A field robot's mudguards need their outer ends closed, so that the tracks don't fling mud sideways onto young trees. Take the guard's centre as datum: the guard's 2 mm steel skin has its underside on a 177 mm radius over a quarter turn, then runs 70 mm straight back at the top and 10 mm straight down at the end. The skin reaches 192 mm out from the hull. Below it, the track bends round a 135 mm radius wheel, centred on the datum or, at the front guards, 10 mm behind it; its tread reaches a 168 mm radius, and its outer edge lies 180 mm from the hull. Twenty are needed a year, for wet and stony ground.

The cheek must cover the belt's edge without touching it, and fit the skin along its whole curve. A flat piece of 2 mm S235 does this. It is laser-cut, so the curve needs no tool, and it welds to the steel skin.

Its outer edge follows the 177 mm radius, the 70 mm straight and the 10 mm tail, so it meets the skin everywhere. With its outer face flush with the skin's edge, its inner face lies 190 mm from the hull, 10 mm clear of the track.

The inner edge is at 137 mm radius. The cheek thus overlaps the tread and belt by 31 mm, or 21 mm at the foremost point of the front pair, and stops just outside the wheel's rim, which leaves the wheel open for mud to fall out. The 40 mm depth also stiffens the skin's free edge, as the second leg of an angle would.

The part in FreeCAD (millimetres):

```python
"""Mudguard cheek."""

import math

import FreeCAD as App
import Part
from FreeCAD import Vector

GUARD_R = 177
GUARD_T = 2
GUARD_TOP = 70
GUARD_TAIL = 10
CHEEK_R = 137


def guard_outline(inner, outer):
    """A quarter ring about the guard's centre, with a straight run at the top and a short tail."""
    c = math.sqrt(0.5)
    outer_arc = Part.Arc(Vector(0, outer, 0), Vector(outer * c, outer * c, 0), Vector(outer, 0, 0))
    inner_arc = Part.Arc(Vector(inner, 0, 0), Vector(inner * c, inner * c, 0), Vector(0, inner, 0))
    tail = Part.makePolygon([
        Vector(outer, 0, 0),
        Vector(outer, -GUARD_TAIL, 0),
        Vector(inner, -GUARD_TAIL, 0),
        Vector(inner, 0, 0),
    ])
    top = Part.makePolygon([
        Vector(0, inner, 0),
        Vector(-GUARD_TOP, inner, 0),
        Vector(-GUARD_TOP, outer, 0),
        Vector(0, outer, 0),
    ])
    return Part.Face(Part.Wire([outer_arc.toShape()] + tail.Edges + [inner_arc.toShape()] + top.Edges))


outline = guard_outline(CHEEK_R, GUARD_R)
outline.translate(Vector(0, 0, -GUARD_T / 2))
cheek = outline.extrude(Vector(0, 0, GUARD_T))

result = cheek
Part.show(result)
```
